Wheels on a ride-on toy must stand a set distance out from its frame, along a fixed 12 mm steel axle.

- The space to fill along the axle is 40 mm. On its inner side is the frame or another spacer; on its outer side is a steel thrust washer 18 mm across with a 12 mm bore.
- Beyond the washer the wheel turns, 1 to 3.5 mm away from this part. Its inner face has openings that reach 18.5 mm from the axle's centre, and these should be covered from fingers.
- In a skid the wheel pushes inward with about 100 N.
- The buyer slides it on by hand.
- It sits beside the child's feet and is seen.
- Four per toy: 120,000 a year.

Covering the wheel's openings sets the diameter. At 39 mm across, the spacer reaches 19.5 mm from the centre, about 1 mm past them.

The load is small. A 100 N push on the washer's ring, about 130 mm² outside the bore, is 0.8 MPa, and beech takes that easily along its grain. So it is a plain roll of beech, turned, drilled and parted from rod, then painted.

It is 40 mm long to fill the space. The bore is 12.5 mm, which leaves 0.5 mm of play, so it slides on by hand; it need not run true, as it only keeps a distance. The outer edges are rounded 1.5 mm for feet and fingers, and the flat ends left inside them are still far wider than the washer.

The model, in CadQuery:

```python
"""Short spacer."""

import cadquery as cq

SPACER_D = 39
SHORT_SPACER = 40
SPACER_EDGE = 1.5
SPACER_BORE = 12.5

result = (
    cq.Workplane("XY")
    .circle(SPACER_D / 2)
    .extrude(SHORT_SPACER)
    .edges("%CIRCLE")
    .fillet(SPACER_EDGE)
    .faces(">Z")
    .workplane()
    .hole(SPACER_BORE)
)
```
